A glazed cabinet door is a shallow 1 mm steel pan. This part runs along one horizontal edge inside it, closes the frame around the glass and carries the door's seal there. Distances are from the window's centre; depths from the door's outer face.

1. Ends: between the pan's side lips, at 249 mm toward the hinge and 289 mm toward the latch.
2. Outward: the pan's wall has its inner face at 250 mm. The pan's skin ends at depth 1 mm.
3. Glass: its edge is at 185 mm and needs 2 mm of room. In some doors the pane, 1.9 kg, stands on this part.
4. Glass retainer: lies at depth 22 mm, held by M4 screws 195 mm out, at −150, 0 and 150 mm along.
5. Gasket: glued at depth 33 mm, from 235 to 249 mm.

Isopropanol is used on it. Yearly need: 2,400.

Two seats at different depths, the retainer's at 22 mm and the gasket's at 33 mm, suggest one stepped strip. From the glass outward it has a 21 mm leg down to the skin, a 45.85 mm face, an 11 mm step and a lip that reaches the pan's wall.

The leg stands 187 mm from the centre, which gives the glass its 2 mm, and it carries the pane's weight between skin and face. The lip is flat from about 235 mm out, so the whole gasket has a bed. At 537.7 mm long, the rail leaves 0.15 mm to each side lip for the weld.

It is 1 mm 304, to weld to the pan. An M4 thread would have hardly one and a half turns in 1 mm of sheet, so the turret draws three collars that make it 2.1 mm, or three turns. They lie 8 mm from the glass-side face, clear of the bend. The sheared strip is folded afterwards.

CAD program (CadQuery, mm):

```python
"""Door rail."""

import cadquery as cq

SKIN = 1
CORNER_GAP = 0.15
DOOR_W = 574
DOOR_H = 502
DOOR_T = 33
LIP = 18
WINDOW_X = 267
PANE_H = 370
PANE_ROOM = 2
COLLAR_H = 1.1
LINER_Z, LINER_IN = 22, LIP + CORNER_GAP
RAIL_W = DOOR_H / 2 - LINER_IN - PANE_H / 2 - PANE_ROOM
RETAINER_W = 18
RETAINER_PITCH = 150

RETAINER_SCREWS = [(k * RETAINER_PITCH, RETAINER_W / 2 + SKIN) for k in (-1, 0, 1)]
COLLARS = [(x, y - PANE_ROOM) for x, y in RETAINER_SCREWS]


def liner(outer_leg, length, shift=0.0):
    """A channel of the door's inner frame, with its edge toward the pane on y = 0."""
    (lip_y, lip_z), (web_y, _) = outer_leg
    right = [(lip_y, lip_z), (web_y, lip_z), (web_y, LINER_Z), (0, LINER_Z), (0, SKIN)]
    left = [
        (lip_y, lip_z - SKIN),
        (web_y + SKIN, lip_z - SKIN),
        (web_y + SKIN, LINER_Z - SKIN),
        (SKIN, LINER_Z - SKIN),
        (SKIN, SKIN),
    ]
    channel = (
        cq.Workplane("YZ", origin=(shift, 0, 0))
        .polyline(right + left[::-1])
        .close()
        .extrude(length / 2, both=True)
    )

    # inside and outside of each bend
    for inner, outer in [(left[1], right[1]), (right[2], left[2]), (left[3], right[3])]:
        channel = channel.edges(cq.NearestToPointSelector((shift, *inner))).fillet(SKIN)
        channel = channel.edges(cq.NearestToPointSelector((shift, *outer))).fillet(2 * SKIN)

    collars = (
        cq.Workplane("XY", origin=(0, 0, LINER_Z - SKIN - COLLAR_H))
        .pushPoints(COLLARS)
        .circle((4 + SKIN) / 2)
        .extrude(SKIN + COLLAR_H)
    )
    holes = cq.Workplane("XY").pushPoints(COLLARS).circle(2).extrude(DOOR_T)
    return channel.union(collars).cut(holes)


lip = [(RAIL_W + LINER_IN - SKIN, DOOR_T), (RAIL_W, DOOR_T)]  # carries the gasket between the pan's lips

result = liner(lip, DOOR_W - 2 * LINER_IN, DOOR_W / 2 - WINDOW_X)
```
